In the middle of a robot vacuum's gear train, this compound gear passes the drive from one level of the gearbox to the next. It spins on a hardened 2 mm pin that doesn't turn. Measure heights from the boss under it; the roof is at 11.

Input: an acetal pinion 14.5 mm away, heights 0 to 4.3, with 18 teeth of module 0.5, shift +0.43, to be reduced 39:18. A wheel of radius 9.1 sits on the same shaft from 4.3 to 7.1.

Output: an acetal wheel 16.2 mm away, heights 6.3 to 10.4, with 34 teeth of module 0.7, shift +0.3, at 34:11. Below it on that shaft is a pinion of radius 5.45.

The pressure angle is 20 degrees. Expect 830 rpm, grease, and 0.2 N m when the robot's wheel jams on a full battery. Four hundred thousand are needed each year.

The input is low and the output high, so the wheel goes at the bottom and the pinion on top. Both mates are acetal; unfilled nylon avoids rubbing like on like. One moulding holds both sets of teeth.

The wheel has 39 teeth of module 0.5 and lies from 0.2 to 3.4. That leaves 0.9 mm under the wheel on the input shaft. Its tips, at 10.3 mm, clear the pinion on the output shaft by almost 0.5.

The pinion has 11 teeth of module 0.7, shifted out by 0.4 for thick roots. It is 7 mm long, because its mate starts 2.9 mm above this gear's own wheel; only the top 4.1 mm mesh. In a jam they carry 0.2 N m / 3.85 mm, or about 52 N.

The 2.1 mm bore has no draft and runs the full 10.7 mm, which keeps the gear upright and leaves 0.3 mm of float under the roof. Shallow grooves thin the wheel's web to 1.6 mm.

CAD program (build123d, mm):

```python
"""Gear B."""

from math import atan, cos, degrees, hypot, pi, radians, sin, sqrt, tan
from typing import NamedTuple
from build123d import *

def polar(radius, angle, start=(0, 0)):
    return start[0] + radius * cos(radians(angle)), start[1] + radius * sin(radians(angle))


def lean(height, angle=1):
    """How far a drafted wall moves over its height."""
    return height * tan(radians(angle))


DRAFT = 1
LEAD_IN = 0.3
CORNER = 0.5  # inside corners of mouldings


class Teeth(NamedTuple):
    count: int
    module: float
    shift: float
    topping: float = 0  # taken off the tip, in modules

    @property
    def pitch_r(self):
        return self.count * self.module / 2

    @property
    def tip_r(self):
        return self.pitch_r + self.module * (1 + self.shift - self.topping)

    @property
    def root_r(self):
        return self.pitch_r - self.module * (1.25 - self.shift)


PRESSURE_ANGLE = 20
THINNING, ROOT_ROUND = 0.1, 0.3  # in modules: off each tooth for backlash, and the radius at its root
B_WHEEL = Teeth(39, 0.5, 0.1, 0.03)
B_PINION = Teeth(11, 0.7, 0.4, 0.1)
CENTRES, BEARINGS = [16.1, 16.2, 14.5, 11.4], [26, -24.5, 11, -26]  # from each shaft to the next, starting at the axle
SHAFTS = [(0, 0)]
for distance, bearing in zip(CENTRES, BEARINGS):
    SHAFTS.append(polar(distance, bearing, SHAFTS[-1]))
AXLE, GEAR_C, GEAR_B, GEAR_A, MOTOR = SHAFTS
B_LEVELS = (0.2, 3.4, 10.4, 10.7)  # wheel from, pinion from, pinion to, hub to
GEAR_WEB, GEAR_RIM, GEAR_HUB_WALL = 1.6, 1.6, 1.4
GEAR_PLAY = 0.1
PIN_D = 2


def post(at, diameter, start, end, draft=DRAFT, plane=Plane.XY):
    """A round boss or core pin of that diameter at height start; it narrows by the draft toward end."""
    height = abs(end - start)
    foot = Plane(plane.from_local_coords((*at, start)), z_dir=plane.z_dir * (1 if end > start else -1))
    if not draft:
        return Solid.make_cylinder(diameter / 2, height, foot)
    return Solid.make_cone(diameter / 2, diameter / 2 - lean(height, draft), height, foot)


def mouth(at, diameter, z, way, plane=Plane.XY):
    """The lead-in of a hole that starts at height z and runs that way."""
    return post(at, diameter + 2 * LEAD_IN, z, z + way * 1.5 * LEAD_IN, 45, plane)


def rounded(solid, z, radius=CORNER):
    """The solid with the edges of its face at height z rounded."""
    return solid.fillet(radius, solid.edges().filter_by(Plane.XY).filter_by_position(Axis.Z, z - 0.01, z + 0.01))


def ring(inner, outer, start, end):
    """A groove or wall between two radii, from height start, with draft on both sides."""
    slope = lean(abs(end - start))
    with BuildPart() as groove:
        with BuildSketch(Plane.XZ):
            Polygon((inner, start), (outer, start), (outer - slope, end), (inner + slope, end), align=None)
        revolve(axis=Axis.Z)
    return groove.solid()


def toothed(teeth):
    """Involute teeth; the first points along +x."""
    pressure = radians(PRESSURE_ANGLE)
    base_r = teeth.pitch_r * cos(pressure)
    half = (pi / 2 + 2 * teeth.shift * tan(pressure) - THINNING) / teeth.count + tan(pressure) - pressure
    blend = ROOT_ROUND * teeth.module
    first, last = (sqrt(max(r / base_r, 1) ** 2 - 1) for r in (teeth.root_r + blend, teeth.tip_r))
    rolls = [first + (last - first) * k / 5 for k in range(6)]
    flank = [(base_r * hypot(1, roll), degrees(half - roll + atan(roll))) for roll in rolls]
    foot, step = flank[0][1], 360 / teeth.count
    toe = foot + degrees(blend / teeth.root_r)
    with BuildLine() as tooth:
        for side in (-1, 1):
            Spline(*[polar(r, side * a) for r, a in flank])
            if base_r > teeth.root_r + blend:
                Line(polar(teeth.root_r + blend, side * foot), polar(base_r, side * foot))
            RadiusArc(polar(teeth.root_r + blend, side * foot), polar(teeth.root_r, side * toe), side * 1.1 * blend)
        CenterArc((0, 0), teeth.tip_r, -flank[-1][1], 2 * flank[-1][1])
        CenterArc((0, 0), teeth.root_r, toe, step - 2 * toe)
    return Face(Wire([edge.rotate(Axis.Z, k * step) for k in range(teeth.count) for edge in tooth.edges()]))


def gear(teeth, start, end):
    """A rim of teeth between two heights."""
    return Solid.extrude(Plane.XY.offset(start) * toothed(teeth), (0, 0, end - start))


def coring(teeth, start, end, under, over, web=GEAR_WEB, rim=GEAR_RIM):
    """The two grooves that leave a wheel a web in its middle; under and over are their inner radii."""
    depth = (end - start - web) / 2
    return [rounded(ring(inner, teeth.root_r - rim, face, floor), floor) for inner, face, floor in ((under, start, start + depth), (over, end, end - depth))]


def running_bore(at, diameter, start, end):
    """A parallel bore from a core pin without draft, with a lead-in at each end."""
    return [post(at, diameter, start, end, 0), mouth(at, diameter, start, 1), mouth(at, diameter, end, -1)]


start, step, end, top = B_LEVELS
hub_r = (PIN_D + GEAR_PLAY) / 2 + GEAR_HUB_WALL
with BuildPart() as compound:
    add([gear(B_WHEEL, start, step), gear(B_PINION, step, end)])
    add(coring(B_WHEEL, start, step, hub_r + 0.3, B_PINION.tip_r + 0.2), mode=Mode.SUBTRACT)
    add([post(AXLE, 2 * hub_r, start, 0), post(AXLE, 2 * hub_r, end, top)])
    add(running_bore(AXLE, PIN_D + GEAR_PLAY, 0, top), mode=Mode.SUBTRACT)

result = compound.part
```
